Datum: centre of a flat tether's upper end face; x across its width, y through its thickness, z along it, mm.
- Joins the tether to the link above it.
- Two 6 mm steel ropes at x ±18.5 end in stops 13 diameter and 29 long, starting at z 16.
- An 8 mm cable comes up the middle and leaves towards +y, beyond z 16.
- A 5 mm cover closes the +y side up to z 62; M4 screws at (±29, 8) and (±18, 55).
- Link: fork 25 wide in x, on a 16 pin along x at z 83. Its root is 17 beyond the pin, with corners of radius 6.5; its ears reach back to z 68.
- The joint must stay rigid.
- Tether face: 74 x 30.
- Pull: 9.9 kN, shared by both ropes.
- Sea water.
- 30 a year.

Each stop must drop in from the side and then pull against solid metal. I mill the collar from 316 flat bar, 70 x 25 mm in section. Slots 7 mm wide take the ropes and a pocket takes the stops. A 13 mm stop less the slot bears on about 65 mm², so half the pull gives 76 MPa.

The pocket is open on one side, so the pull runs about 7 mm off the centre of the metal that is left. Stretch and bending together come to about 82 MPa at its rim. A central lane 11 mm wide leads the cable in, and the seat for the cover is 5 mm deep.

Above the shoulder the body narrows to a tongue 24.6 mm wide, with 0.4 mm of play in the fork. Its square end stops 0.1 mm short of the fork's root, so it can't turn on the pin. Beside the pin hole it bears 45 MPa.

CAD program (build123d, mm):

```python
"""Rope collar."""

import math
from typing import NamedTuple
from build123d import *

AFT = (1, 0, 0)
PORT = (0, -1, 0)
COARSE = {3: 0.5, 4: 0.7, 5: 0.8, 6: 1, 8: 1.25, 10: 1.5, 12: 1.75, 16: 2, 20: 2.5}
LEAD = 0.5  # lead-in chamfer of bores and shaft ends


class Holes(NamedTuple):
    """Like holes: their mouths, the way in, diameter and depth. kind: drill, ream or tap."""

    at: list
    way: tuple
    d: float
    depth: float
    kind: str = "drill"
    blind: bool = False
    fine: float = 0  # pitch of a fine thread
    lead: float = 0

    @property
    def pitch(self):
        return self.fine or COARSE[self.d]

    @property
    def pilot(self):
        return round(self.d - self.pitch + 0.01, 1) if self.kind == "tap" else self.d - 0.25 * (self.kind == "ream")

    @property
    def pilot_depth(self):
        return self.depth + (2.5 * self.pitch if self.blind and self.kind == "tap" else 0)


JOINT_PIN = 16
CORE_CABLE = 8
FORK_OUT = 50
FORK_ROOT = 17
FORK_FILLET = 6.5
FORK_PLAY = 0.4
SQUARE_END = FORK_ROOT - 0.1  # a tongue that is so long bears on its fork's root, and can't roll
UPPER_LINK_IN = 25
SOCKET_HALF = 35
SOCKET_T = 25
SOCKET_TAPER = 50
SOCKET_SHOULDER = 62
COLLAR_PIN_Z = 83
ROPE = 6
ROPE_X = 18.5
FERRULE_D = 13
ROPE_POCKET, ROPE_SLOT, CORE_LANE, ROPE_ROOM = (-29.5, 29.5, 16, 48, 4.2), 7, 11, 0.5  # the stops bear on the pocket's wall with 76 MPa
CLAMP_T, CLAMP_SCREWS = 5, [(s * x, z) for s in (-1, 1) for x, z in ((29, 8), (18, 55))]
CLAMP_SEAT = SOCKET_T / 2 - CLAMP_T
CLAMP_HOLES = Holes([(x, CLAMP_SEAT, z) for x, z in CLAMP_SCREWS], PORT, 4, 9, "tap", True)
COLLAR_HOLE = Holes([((FORK_PLAY - UPPER_LINK_IN) / 2, 0, COLLAR_PIN_Z)], AFT, JOINT_PIN, UPPER_LINK_IN - FORK_PLAY, "ream", lead=LEAD)


def outline(points):
    """A face through these corners; a third number rounds the corner."""
    runs = []
    for k, (x, y, *r) in enumerate(points):
        corner = Vector(x, y)
        a, b = ((Vector(*points[j % len(points)][:2]) - corner).normalized() for j in (k - 1, k + 1))
        if not r or not r[0]:
            runs.append([corner])
            continue
        half = math.radians(a.get_angle(b)) / 2
        reach, crown = r[0] / math.tan(half), r[0] / math.sin(half) - r[0]
        runs.append([corner + a * reach, corner + (a + b).normalized() * crown, corner + b * reach])
    edges = [Edge.make_three_point_arc(*run) for run in runs if len(run) == 3]
    edges += [Edge.make_line(a[-1], b[0]) for a, b in zip(runs, runs[1:] + runs[:1]) if (a[-1] - b[0]).length > 1e-6]
    face = Face(Wire(edges))
    return face if face.normal_at().Z > 0 else -face


def rect(x0, x1, y0, y1, r=0):
    return outline([(x0, y0, r), (x1, y0, r), (x1, y1, r), (x0, y1, r)])


def raise_(sketch, lo, hi, plane=Plane.XY, mode=Mode.ADD):
    """Extrudes a sketch, or several, from lo to hi along the plane's normal."""
    faces = sketch if isinstance(sketch, list) else [sketch]
    extrude([plane.offset(lo) * face for face in faces], hi - lo, dir=plane.z_dir, mode=mode)


def across(sketch, y0, y1, mode=Mode.ADD):
    """Extrudes a side view (x, z) from y0 to y1."""
    raise_(sketch, -y1, -y0, Plane.XZ, mode)


def drill(*tables):
    for holes in tables:
        r, depth = holes.d / 2, holes.depth
        profile = [(r + holes.lead, 0), (r, holes.lead)] if holes.lead else [(r, 0)]
        profile += [(r, depth)]
        if holes.pilot_depth > depth:
            profile += [(holes.pilot / 2, depth), (holes.pilot / 2, holes.pilot_depth)]
        tip = holes.pilot_depth + 0.3 * holes.pilot * holes.blind
        tool = Solid.revolve(Plane.XZ * outline([*profile, (0, tip), (0, 0)]), 360, Axis.Z)
        add([Plane(at, z_dir=holes.way) * tool for at in holes.at], mode=Mode.SUBTRACT)


def socket_side(*head):
    """A rope socket's body and one half of its head, mirrored."""
    half = [(SOCKET_HALF, 0, 0), (SOCKET_HALF, SOCKET_TAPER, 0), *head]
    return outline(half + [(-x, z, r) for x, z, r in half[::-1]])


def collar_side():
    tongue = (UPPER_LINK_IN - FORK_PLAY) / 2
    return socket_side((FORK_OUT / 2, SOCKET_SHOULDER, 0), (tongue, SOCKET_SHOULDER, FORK_FILLET), (tongue, COLLAR_PIN_Z + SQUARE_END, FORK_FILLET + 0.5))


def socket_beds():
    """The pocket for the stops, and the slots for ropes and lead: each outline with the y of its floor."""
    slot = lambda x, width: rect(x - width / 2, x + width / 2, -width, ROPE_POCKET[2] + width)
    beds = [(rect(*ROPE_POCKET), FERRULE_D), (slot(0, CORE_LANE), CORE_CABLE), (slot(-ROPE_X, ROPE_SLOT), ROPE), (slot(ROPE_X, ROPE_SLOT), ROPE)]
    return [(bed, -d / 2 - ROPE_ROOM) for bed, d in beds]


def rope_socket(side):
    across(side, -SOCKET_T / 2, SOCKET_T / 2)
    across(rect(-SOCKET_HALF, SOCKET_HALF, 0, SOCKET_SHOULDER), CLAMP_SEAT, SOCKET_T, Mode.SUBTRACT)
    for bed, floor in socket_beds():
        across(bed, floor, SOCKET_T, Mode.SUBTRACT)
    drill(CLAMP_HOLES)


with BuildPart() as collar:
    rope_socket(collar_side())
    drill(COLLAR_HOLE)

result = collar.part
```
